Please design the lower half of the clamp that holds a wheel's gearmotor in a small robot. Twelve a year.

Datum: the gearbox axis, at the gearbox's outer face. The drum is 37 mm across and 22 long, inboard of that face. The output shaft lies 8 mm below the axis: a boss 12 mm across and 6 long, then a 6 mm shaft with an 8 mm ring on it. The wheel's rollers start 4.75 mm outboard.

The deck's top is 20 mm below the axis and its underside 24; nothing may hang lower. The deck is cut away 35 mm wide from 12 to 1.5 mm inboard, and 45 mm wide from there outward. Two M4 screws rise through this part 25 mm either side, 6.5 mm inboard, and pull 150 N each against an upper half.

The motor is lowered in first and must stay put alone. Peak torque is 0.38 N m. The wheel may push up with 108 N, as far as 23.8 mm outboard. Indoor use.

The deck sits only 1.5 mm below the drum, too thin to clamp on. So the block dips through the deck's opening in a round belly of 24 mm radius, which gives 5.5 mm under the drum and ends flush with the deck's underside.

I mill it from acrylic, 64 mm wide and 10 thick at the clamp. The top stops 0.4 mm short of the axis, so the screws squeeze the drum and not the other half.

A lip stands 5 mm further out and clears the rollers by 1.25 mm. The gearbox's face stops against it. The lip's keyhole has an 8.6 mm throat, which passes the shaft and its ring as the motor comes down. Pushed outward, the 12 mm boss enters the 12.2 mm hole and cannot lift out. That holds the motor until the clamp closes, takes the torque and sets its angle within 0.1 / 8 rad, or 0.7°.

The model, in build123d:

```python
"""Saddle. The origin lies on the gearbox axis at the clamp's outer face, 1.5 mm inboard of the gearbox's outer face; +z is outboard and +y is up."""

from build123d import *

DECK_T = 4
GROUND = 4
LOWER_TOP = GROUND + DECK_T
CORNER_R = 2
M4_HOLE = 4.5
LEAD_IN = 0.4
BLOCK_W, BLOCK_T, SCREW_PITCH = 64, 10, 50
CLAMP_GAP = 0.8
BELLY_R, BELLY_BLEND = 24, 16  # under the gearbox the saddle reaches down to the deck's underside, and bears 4.5 MPa
LIP_W, LIP_OUT, LIP_TOP, KEYHOLE_D, THROAT_W = 21, 5, -2, 12.2, 8.6
DIP_L, DIP_R, DIP_DEPTH = 13, 3.5, 1.5  # an optional dip in the top edge, which the saddle does without
CLAMP_R = 72.5  # outer face of each clamp, and floor of its wheel notch
WHEEL_D = 40
SHAFT_DROP = 8
MOTOR_Z = WHEEL_D / 2 + SHAFT_DROP
FACE_R = 74
DRUM_D = 37
UP = (Align.CENTER, Align.CENTER, Align.MIN)


def has_belly(y0):
    return -BELLY_R < y0 < 0


def block_blank(y0, y1):
    """Half of a motor clamp without its seat, from y0 to y1 above the motor's axis."""
    with BuildSketch() as blank:
        if has_belly(y0):
            Circle(BELLY_R)
            Rectangle(BLOCK_W, -2 * y0, mode=Mode.SUBTRACT)
            split(bisect_by=Plane.XZ)
        with Locations((0, y0)):
            Rectangle(BLOCK_W, y1 - y0, align=(Align.CENTER, Align.MIN))
        if has_belly(y0):
            fillet([v for v in blank.vertices() if abs(v.Y - y0) < 0.01 and abs(v.X) < BELLY_R], BELLY_BLEND)
    return blank.sketch


def block_outline(y0, y1, seat, dip=False):
    blank = block_blank(y0, y1)
    with BuildSketch() as outline:
        add(blank)
        Circle(seat / 2, mode=Mode.SUBTRACT)
        chamfer([v for v in outline.vertices() if abs(v.X) < seat / 2 + 0.01 and abs(v.Y) < CLAMP_GAP], LEAD_IN)
        if dip:
            with Locations((0, y1 + DIP_R - DIP_DEPTH)):
                SlotCenterToCenter(DIP_L, 2 * DIP_R, mode=Mode.SUBTRACT)
    return outline.sketch


def lip_outline():
    with BuildSketch() as lip:
        with Locations((0, LIP_TOP)):
            RectangleRounded(LIP_W, BELLY_R + LIP_OUT, CORNER_R, align=(Align.CENTER, Align.MAX))
    return lip.sketch


def keyhole():
    with BuildSketch() as hole:
        with Locations((0, -SHAFT_DROP)):
            Circle(KEYHOLE_D / 2)
        SlotCenterToCenter(SHAFT_DROP, THROAT_W, rotation=90)
    return hole.sketch


SADDLE = (LOWER_TOP - MOTOR_Z, -CLAMP_GAP / 2, DRUM_D, None)


def block(y0, y1, seat, opening, dip=False):
    outline, window = block_outline(y0, y1, seat, dip), opening and opening()
    with BuildPart() as piece:
        extrude(outline, -BLOCK_T)
        if window:
            extrude(window, -BLOCK_T, mode=Mode.SUBTRACT)
        for y, turn in ((y0, 90), (y1, -90)):
            with Locations(*[Pos(s * SCREW_PITCH / 2, y, -BLOCK_T / 2) * Rot(turn, 0, 0) for s in (-1, 1)]):
                CounterSinkHole(M4_HOLE / 2, M4_HOLE / 2 + LEAD_IN, y1 - y0, 90)
    return piece.part


clamp, lip, hole = block(*SADDLE), lip_outline() & block_blank(*SADDLE[:2]), keyhole()
with BuildPart() as saddle:
    add(clamp)
    extrude(lip, LIP_OUT, dir=(0, 0, 1))
    Cylinder(DRUM_D / 2, FACE_R - CLAMP_R, align=UP, mode=Mode.SUBTRACT)
    extrude(hole, LIP_OUT, dir=(0, 0, 1), mode=Mode.SUBTRACT)

result = saddle.part
```
